- Inner hub of a cable spiral in a robot's foot. It turns with the base shaft, 180° each way, so that the cables bend and don't twist.
- Datum: the shaft's lower end face. The shaft has a 54 mm cable bore and two M6 threads 78 mm apart, each with a hexagon standoff M6 x 30 screwed in.
- A greased steel floor lies 116 mm below. Fixed parts begin 104 mm from the axis.
- Cables: ten, woven into an upright band about 69 mm high and 10 thick. The thickest is 10 mm and may flex at 7.5 diameters.
- The band ends in a clamp 8 mm thick and 80 high, reaching from radius 44 to 94, with M4 threads at 50 and 60. The head of the screw that squeezes it stands out to 98, within 9 mm of the clamp's foot. Inside the drum the cables turn up into the shaft.
- Later turns must pass over the clamp smoothly.
- Drag: 0.5 N m.
- 1,000 yearly.

The band must not be bent tighter than 75 mm. A wall of 75 mm radius puts the thickest cable's middle at 80, or 8 diameters.

A plain cylinder would leave the clamp standing out as a bump. So the wall is a snail of two half circles, 75 and 85 mm in radius, their centres 10 mm apart. The step between them reaches from 75 to 95 mm and hides the clamp, which ends at 94. Only its screw's head stands out, to 98, and the band passes about 5 mm below that.

At 1,000 a year the shape suits moulding in acetal, which slides well on cables and greased steel. The wall is 2 mm thick at its rim and 3.4 at the root, with 0.5° of draft and a 1.2 mm root radius.

The drum hangs 30 mm under the shaft. Its wall then ends 3 mm above the floor, too little for a cable to slip under. The 3 mm base sweeps a radius of 98, 6 mm clear. Holes of 8.2 mm take steel sleeves, so the M6 screws don't squeeze the plastic.

The part in FreeCAD (millimetres):

```python
"""Spiral drum. Hangs under the axis 1 shaft and turns with it, so the cables in the shaft aren't twisted. Its wall is a snail of two half circles,
with the spiral's inner clamp in the step: the second turn passes over the clamp.
z = 0 is the upper face of the base, 30 under the shaft's end, and z runs downward."""

import math
import FreeCAD as App
import Part
from FreeCAD import Vector

CLEARANCE = {3: 3.4, 4: 4.5, 5: 5.5, 6: 6.6, 8: 9, 10: 11, 12: 13.5}
SHAFT_BORE = 54
SHAFT_SCREW_R = 39
SPIRAL_RADII = (80, 190)
SPIRAL_WAY = 90
SPIRAL_WALL = (75, 2, 80)
SPIRAL_SHIFT = 10
SPIRAL_FLOOR = 3
SPIRAL_CLAMP_T = 8
SPIRAL_FEET = (20, 30)
MOTOR_PLATE_X = (22, 36)
WRIST_MOTOR_L = 120
MOTOR_END = MOTOR_PLATE_X[1] + WRIST_MOTOR_L
COIL_FLANGE = (157, 159.5)
DRUM_SLEEVE = (8, 6.3)
MOULD_DRAFT = 0.5
DRUM_SLEEVE_L = COIL_FLANGE[1] - MOTOR_END
DRUM_BLEND = 1.2


def polar(r, angle):
    return r * math.cos(math.radians(angle)), r * math.sin(math.radians(angle))


def ring(r, count, start=0):
    return [polar(r, start + 360 * k / count) for k in range(count)]


def taper(height, angle):
    return abs(height) * math.tan(math.radians(angle))


DRUM_SCREWS = ring(SHAFT_SCREW_R, 2, SPIRAL_WAY)

(r, wall, height), floor = SPIRAL_WALL, SPIRAL_FLOOR
rim, lean = floor + height, taper(height, MOULD_DRAFT)
up = Vector(0, 0, 1)

base = Part.makeCylinder(r + SPIRAL_SHIFT + 3, floor, Vector(SPIRAL_SHIFT, 0, 0))

bands = []
for side, shift in ((1, 0), (-1, SPIRAL_SHIFT)):
    outside = r + shift - lean
    centre = Vector(shift, 0, floor)
    band = Part.makeCone(outside + lean, outside, height, centre, up, 180).cut(
        Part.makeCone(outside - wall - lean, outside - wall, height, centre, up, 180))
    if side < 0:
        band.rotate(centre, up, 180)
    bands.append(band)

x, half = r - 10, SPIRAL_CLAMP_T / 2 + 2
step = Part.Face(Part.makePolygon([
    Vector(x, -half, floor),
    Vector(x, half, floor),
    Vector(x, half + lean, rim),
    Vector(x, -half - lean, rim),
    Vector(x, -half, floor),
])).extrude(Vector(40, 0, 0))
snail = bands[0].fuse(bands[1]).cut(step)

piece = base.fuse(snail).removeSplitter()
piece = piece.makeFillet(DRUM_BLEND, [e for e in piece.Edges if abs(e.CenterOfMass.z - floor) < 0.01 and e.Length < 4 * r])

piece = piece.multiFuse([Part.makeCylinder(6, DRUM_SLEEVE_L - floor, Vector(*at, floor)) for at in DRUM_SCREWS])

holes = [Part.makeCylinder(SHAFT_BORE / 2, floor)]
holes += [Part.makeCylinder(DRUM_SLEEVE[0] / 2 + 0.1, DRUM_SLEEVE_L, Vector(*at, 0)) for at in DRUM_SCREWS]
holes += [Part.makeCylinder(CLEARANCE[4] / 2, floor, Vector(SPIRAL_RADII[0] - foot, 0, 0)) for foot in SPIRAL_FEET]
for hole in holes:
    piece = piece.cut(hole)

result = piece
Part.show(result)
```
